In the right arm of a ship turret's yoke, this seat holds the tilt axis's bearings, a shaft seal and the motor's stator. Distances run outward from the arm's boss face. The boss has a 100 mm bore and M5 threads at radius 61, at 0, 45, 135, 180, 235 and 305°. The left arm's bearings and these set the axis between them, so the seat must settle sideways before it is tightened. Two 50 × 72 × 12 bearings lie from 2 to 26; a 72 × 10 seal lies from −10 to 0. A clamp ring, 104 mm across, is held by six M4 screws at radius 45, on a 1 mm shim that lands at 28. The stator, 140 mm across, lands at 34 on five M4 screws at radius 63, at 30, 90, 150, 210 and 330°. A socket 37 mm wide stands on the boss from 58 to 72 mm below the axis. The barrel round it has a 160 mm bore. Radial load is 250 N, torque 12 N m. This side is the heavier, so save weight. Forty a year.

The bearings must keep their fit from cold to hot, so the seat is steel like them: 420 stainless, turned, which also stands the damp at the seal better than plain steel.

Its spigot is 99.8 mm in the 100 mm bore. That 0.1 mm of play all round lets the bearings centre the seat before its screws are tightened, and an O-ring in the spigot closes the gap. A shoulder of 66 mm bore and 2 mm length parts bearings from seal.

The stator sits in a recess 3 mm deep that centres it. Between the 7 mm mounting flange and the 8 mm stator shelf I waist the body to 112 mm, since the loads are small and this side should be light: 12 N m is 38 N on each stator screw. The wall round the bearings is still 20 mm, and 19 mm at the notch.

The M5 screws are reached through 9.5 mm holes in the shelf. A notch 42 mm wide, from 55 mm below the axis, clears the socket, which can stay on the arm when the seat comes off.

CAD program (FreeCAD, mm):

```python
"""Motor side seat. Z runs outward along the tilt axis, with the arm's boss face at Z = 146; Y is up, and angles run from X toward Y."""

import math
import FreeCAD as App
import Part
from FreeCAD import Vector

FIT = 0.02
CENTRING_PLAY = 0.1  # off the radius of the spigot: the bearings centre the seat before its screws are tightened
BREAK = 0.5  # chamfer of turned edges
GROOVE_W = 2.65
GROOVE_DEEP = 1.5
PITCH = {2.5: 0.45, 3: 0.5, 4: 0.7, 5: 0.8, 6: 1, 8: 1.25, 20: 1.5}
CLEARANCE = {2.5: 2.9, 3: 3.4, 4: 4.5, 5: 5.5, 6: 6.6, 8: 9}
COUNTERBORE = {2.5: 5.5, 3: 6.2, 4: 8, 5: 9.5, 6: 11, 8: 15}
BOSS_X = 146
BOSS_BORE_R = 50
EL_BEARING = (50, 72, 12)  # 71910
LIP_SEAL = (56, 72, 10)  # in the sizes of DIN 3760
EL_PAIR_R = EL_BEARING[1] / 2
EL_OUTER_R = 33
EL_SEAL_Z = 136
EL_PAIR_Z = 148
EL_SEAT_FACE = 174
MOTOR_SIDE_R = 73
SEAT_FLANGE_T, SEAT_SHELF_T, SEAT_WAIST_R = 7, 8, 56  # the seat is waisted between flange and shelf, to save weight
CLAMP_R = 52
CLAMP_FACE = 179
CLAMP_SCREW_R = 45
NOTCH_W, NOTCH_R, NOTCH_CORNER = 42, 55, 6
EL_STATOR_R = 70
EL_STATOR_Z = 180
STOP_R = 61


def polar(radius, degrees):
    return radius * math.cos(math.radians(degrees)), radius * math.sin(math.radians(degrees))


def circle_of(radius, count, start=0):
    return [polar(radius, start + 360 * k / count) for k in range(count)]


SEAT_SCREW_D = 5
SEAT_SCREWS = [polar(STOP_R, a) for a in (0, 45, 135, 180, 235, 305)]
CLAMP_SCREW_D, CLAMP_SCREW_LENGTH = 4, 12
CLAMP_SCREW_GRIP = CLAMP_FACE - EL_SEAT_FACE - 0.2
CLAMP_SCREWS = circle_of(CLAMP_SCREW_R, 6)
EL_STATOR_SCREW_R = 63
EL_STATOR_SCREW_D = 4
EL_STATOR_SCREWS = [polar(EL_STATOR_SCREW_R, a) for a in (30, 90, 150, 210, 330)]
SEAT_BORES = [
    (EL_PAIR_R, EL_SEAT_FACE), (EL_PAIR_R, EL_PAIR_Z), (EL_OUTER_R, EL_PAIR_Z), (EL_OUTER_R, EL_SEAL_Z + LIP_SEAL[2]), (LIP_SEAL[1] / 2, EL_SEAL_Z + LIP_SEAL[2]), (LIP_SEAL[1] / 2, EL_SEAL_Z)]
MOTOR_SPIGOT_R = BOSS_BORE_R - CENTRING_PLAY
MOTOR_SIDE_SEAT = [
    *SEAT_BORES, (MOTOR_SPIGOT_R, EL_SEAL_Z), (MOTOR_SPIGOT_R, BOSS_X), (MOTOR_SIDE_R, BOSS_X), (MOTOR_SIDE_R, EL_STATOR_Z + 3),
    (EL_STATOR_R + FIT, EL_STATOR_Z + 3), (EL_STATOR_R + FIT, EL_STATOR_Z), (CLAMP_R + 1, EL_STATOR_Z), (CLAMP_R + 1, EL_SEAT_FACE)]
SEAT_WAIST = (SEAT_WAIST_R, MOTOR_SIDE_R + 1, BOSS_X + SEAT_FLANGE_T, EL_STATOR_Z - SEAT_SHELF_T)
SEAT_GROOVE = (BOSS_BORE_R, BOSS_X - 4)


def turned(points, edge=0):
    """A round piece from its half section, given counterclockwise as (radius, z), with its outer corners chamfered."""
    points = [Vector(r, z, 0) for r, z in points]
    outline = []
    for a, b, c in zip(points[-1:] + points, points, points[1:] + points[:1]):
        u, v = b - a, c - b
        if edge and u.cross(v).z > 0:
            outline += [b - u * (edge / u.Length), b + v * (edge / v.Length)]
        else:
            outline.append(b)
    # the section lies toward -Y, so that the seams fall in the cable notch
    corners = [Vector(0, -p.x, p.y) for p in outline]
    face = Part.Face(Part.makePolygon(corners + corners[:1]))
    return face.revolve(Vector(0, 0, 0), Vector(0, 0, 1), 360)


def band(inner, outer, low, high):
    return [(inner, low), (outer, low), (outer, high), (inner, high)]


def o_ring_groove(groove):
    r, z = groove
    return turned(band(r - GROOVE_DEEP, r + 0.1, z - GROOVE_W / 2, z + GROOVE_W / 2))


def cable_notch():
    notch = Part.makeBox(NOTCH_W, 40, 40, Vector(-NOTCH_W / 2, -NOTCH_R - 40, BOSS_X - 1))
    return notch.makeFillet(NOTCH_CORNER, [e for e in notch.Edges if e.BoundBox.ZLength > 1])


def through_holes(places, d, low, high):
    """Cutters for plain holes through the metal between two heights."""
    return [Part.makeCylinder(d / 2, high - low + 2, Vector(x, y, low - 1)) for x, y in places]


def clamp_holes():
    """Cutters for the blind tapped holes of the clamp ring."""
    pitch = PITCH[CLAMP_SCREW_D]
    depth = math.ceil(2 * (CLAMP_SCREW_LENGTH - CLAMP_SCREW_GRIP + 1.6 * pitch)) / 2
    drill_depth = depth + 1.6 * pitch
    r, core = CLAMP_SCREW_D / 2, (CLAMP_SCREW_D - pitch) / 2
    tool = turned([(0, 1), (0, -drill_depth - 0.6 * core), (core, -drill_depth), (core, -depth), (r, -depth), (r, 1)])
    return [tool.translated(Vector(x, y, EL_SEAT_FACE)) for x, y in CLAMP_SCREWS]


part = turned(MOTOR_SIDE_SEAT, BREAK)
part = part.cut(turned(band(*SEAT_WAIST)))
part = part.cut(o_ring_groove(SEAT_GROOVE))
part = part.cut(cable_notch())

# the heads of the seat screws pass through the shelf and rest on the flange
shelf = (EL_STATOR_Z - SEAT_SHELF_T, EL_STATOR_Z)
holes = through_holes(SEAT_SCREWS, CLEARANCE[SEAT_SCREW_D], BOSS_X, BOSS_X + SEAT_FLANGE_T)
holes += through_holes(SEAT_SCREWS, COUNTERBORE[SEAT_SCREW_D], *shelf)
holes += clamp_holes()
holes += through_holes(EL_STATOR_SCREWS, EL_STATOR_SCREW_D, *shelf)

result = part.cut(holes)
Part.show(result)
```
